A sealed connector stands on a flat pad, 35 × 16.5 mm, on a motor's housing. We need the piece that holds it down and gives the plug's locking lever something to catch. Datum: underside of the connector's foot, z up, origin at the connector's middle.

The foot is 25.6 × 13.6 mm and 0.5 mm thick; the shroud above it is 24.4 × 12.4 mm. The pad lies at z −0.8; a land of 22.3 × 10.3 mm rises from it to z 0 and carries the foot. Between pad and piece goes a foam gasket, 1.2 mm thick when free, to be squeezed to 0.8 mm and no further. Four M1.6 screws with 3.9 mm washers stand on 30.8 × 11.5 mm.

The lever needs two hooks facing each other across the long way, tips 28 mm apart, undersides at z 4.8, 4.4 mm wide. A snagged cable pulls the plug with 30 N. Wet cloths reach this spot. Stay below z 8. Yearly need: 1,800.

Hooks with free undersides, a stepped window and small collars are slow to mill but easy to cast. Zinc fills thin sections and is stronger than a moulded plastic frame; nickel plating protects it from wet cloths.

The frame is 34.8 × 16 mm and 1.3 mm thick. Its window has a rebate that traps the connector's foot. The window reaches out under both hooks, so the die's core forms their undersides from below and no slides are needed.

Under each screw a collar reaches down 0.8 mm to the pad. The screws therefore clamp metal on metal, and the foam gets its set squeeze.

Posts 2 mm thick and 6.4 mm high carry the hooks. A straight pull of 30 N puts 15 N on each hook. The weak place is the frame beside the post, about 1.75 × 1 mm: half of 15 N × 1.8 mm twists it with roughly 30 MPa, well within zinc. Outer walls have 1.2° draft.

The model, in FreeCAD:

```python
"""Connector plate. A frame that traps the connector's foot, with a hooked post at each end for the plug's locking lever."""

import math
import FreeCAD as App
import Part
from FreeCAD import Vector

GASKET_SET = 0.8
PLATE_L, PLATE_W, PLATE_T, PLATE_R, PLATE_DRAFT = 34.8, 16, 1.3, 1, 1.2
PLATE_SCREWS = (30.8, 11.5)
PLATE_HOLE = 1.8
SCREW_BAY, SCREW_BAY_DEPTH = (13, 3), 0.3  # the inner corner of the sunk seat of each screw
STOP_D = 2.7  # a collar under each screw bears on the pad and sets the gasket's squeeze
POST_T, POST_W, POST_SHOULDER, POST_H, POST_CROWN, POST_CROWN_R = 2, 5.9, 5.2, 6.4, 1.8, 3
HOOK_L, HOOK_W, HOOK_Z = 1.4, 4.4, 4.8
SHROUD_L = 24.4
SHROUD_W = 12.4
SHROUD_R = 2.6
FOOT = 0.6
FOOT_T = 0.5
PLATE_HOLES = [(i * PLATE_SCREWS[0] / 2, j * PLATE_SCREWS[1] / 2) for i in (-1, 1) for j in (-1, 1)]
UP = Vector(0, 0, 1)


def rounded(corners):
    """A polygon of (x, y) or (x, y, radius) corners."""
    points = [Vector(corner[0], corner[1], 0) for corner in corners]
    turns = []
    for i, corner in enumerate(corners):
        point = points[i]
        if len(corner) == 2:
            turns.append((point,))
            continue
        radius = corner[2]
        back = (points[i - 1] - point).normalize()
        ahead = (points[(i + 1) % len(points)] - point).normalize()
        inward = (back + ahead).normalize()
        angle = back.getAngle(ahead) / 2
        reach = radius / math.tan(angle)
        turns.append((point + back * reach, point + inward * (radius / math.sin(angle) - radius), point + ahead * reach))
    edges = []
    for last, turn in zip(turns[-1:] + turns[:-1], turns):
        edges.append(Part.LineSegment(last[-1], turn[0]).toShape())
        if len(turn) == 3:
            edges.append(Part.Arc(*turn).toShape())
    return Part.Face(Part.Wire(edges))


def rounded_rectangle(length, width, radius):
    x, y = length / 2, width / 2
    return rounded([(x, -y, radius), (x, y, radius), (-x, y, radius), (-x, -y, radius)])


def drafted_block(length, width, radius, height, draft):
    """A rounded rectangle on the floor, raised with walls that lean inwards."""
    inset = height * math.tan(math.radians(draft))
    bottom = rounded_rectangle(length, width, radius)
    top = rounded_rectangle(length - 2 * inset, width - 2 * inset, radius - inset).translated(Vector(0, 0, height))
    # the walls run from (x, -b) round to (-a, y), and the other half is the same turned about
    x, y = length / 2, width / 2
    a, b = x - radius, y - radius
    end = [Vector(x, -b, 0), Vector(x, b, 0), Vector(x - inset, b, height), Vector(x - inset, -b, height)]
    side = [Vector(a, y, 0), Vector(-a, y, 0), Vector(-a, y - inset, height), Vector(a, y - inset, height)]
    walls = []
    for quad, centre in ((end, Vector(a, b, 0)), (side, Vector(-a, b, 0))):
        walls.append(Part.Face(Part.makePolygon(quad + quad[:1])))
        walls.append(Part.LineSegment(quad[1], quad[2]).toShape().revolve(centre, UP, 90))
    walls += [wall.rotated(Vector(0, 0, 0), UP, 180) for wall in walls]
    return Part.Solid(Part.Shell([bottom, top] + walls))


def shroud_block(more, height):
    return drafted_block(SHROUD_L + 2 * more, SHROUD_W + 2 * more, SHROUD_R + more, height, 2)


def hook_core():
    """The die's steel that rises through the plate to form the underside of a hook."""
    inner = PLATE_L / 2 - POST_T
    sections = []
    for z, x0, x1, width in ((0, SHROUD_L / 2 - 1.5, inner + 0.25, POST_W + 0.5), (HOOK_Z, inner - HOOK_L - 0.2, inner, POST_W)):
        y = width / 2
        sections.append(Part.makePolygon([Vector(x0, -y, z), Vector(x1, -y, z), Vector(x1, y, z), Vector(x0, y, z), Vector(x0, -y, z)]))
    return Part.makeLoft(sections, True, True)


def plate_window():
    """The opening for the shroud, the rebate for its foot, and the room under both hooks."""
    core = hook_core()
    window = shroud_block(0.15, PLATE_T).fuse(shroud_block(FOOT + 0.15, FOOT_T))
    return window.fuse([core, core.rotated(Vector(0, 0, 0), UP, 180)]).removeSplitter()


inner, lean = PLATE_L / 2 - POST_T, math.tan(math.radians(PLATE_DRAFT))
half = [(POST_W / 2, 0), (POST_W / 2 - lean * POST_SHOULDER, POST_SHOULDER, 0.4), (POST_CROWN / 2, POST_H, POST_CROWN_R)]
bay_l, bay_w = PLATE_L / 2 - SCREW_BAY[0], PLATE_W / 2 - SCREW_BAY[1]
gable = rounded(half + [(-y, *rest) for y, *rest in half[::-1]])
gable.Placement = App.Placement(Vector(0, 0, 0), App.Rotation(Vector(1, 1, 1), 120))  # stands in the YZ plane

profile = [(inner, 0), (PLATE_L / 2, 0), (PLATE_L / 2 - lean * POST_H, POST_H), (inner, POST_H), (inner, 0)]
post = Part.Face(Part.makePolygon([Vector(x, -POST_W, z) for x, z in profile])).extrude(Vector(0, 2 * POST_W, 0))
hook = Part.makeBox(2 * HOOK_L, HOOK_W, POST_H, Vector(inner - HOOK_L, -HOOK_W / 2, HOOK_Z))
post = post.fuse(hook).removeSplitter().common(gable.extrude(Vector(PLATE_L, 0, 0)))

plate = drafted_block(PLATE_L, PLATE_W, PLATE_R, PLATE_T, PLATE_DRAFT)
bay = Part.makeBox(2 * bay_l, 2 * bay_w, PLATE_T, Vector(-bay_l, -bay_w, 0))
bay = bay.makeFillet(PLATE_R, [e for e in bay.Edges if e.BoundBox.ZLength > PLATE_T / 2])
bay = bay.makeFillet(SCREW_BAY_DEPTH, [e for e in bay.Edges if e.CenterOfMass.z < 0.01])
plate = plate.cut([
    bay.translated(Vector(i * PLATE_L / 2, j * PLATE_W / 2, PLATE_T - SCREW_BAY_DEPTH)) for i in (-1, 1) for j in (-1, 1)
])
plate = plate.fuse([post, post.rotated(Vector(0, 0, 0), UP, 180)]).removeSplitter()
plate = plate.cut(plate_window())
stops = [
    Part.makeCone(STOP_D / 2 - GASKET_SET * lean, STOP_D / 2, GASKET_SET, Vector(x, y, -GASKET_SET)) for x, y in PLATE_HOLES
]
holes = [Part.makeCylinder(PLATE_HOLE / 2, PLATE_T + 2 * GASKET_SET + 1, Vector(x, y, -GASKET_SET - 1)) for x, y in PLATE_HOLES]
plate = plate.fuse(stops).cut(holes).removeSplitter()

result = plate
Part.show(result)
```
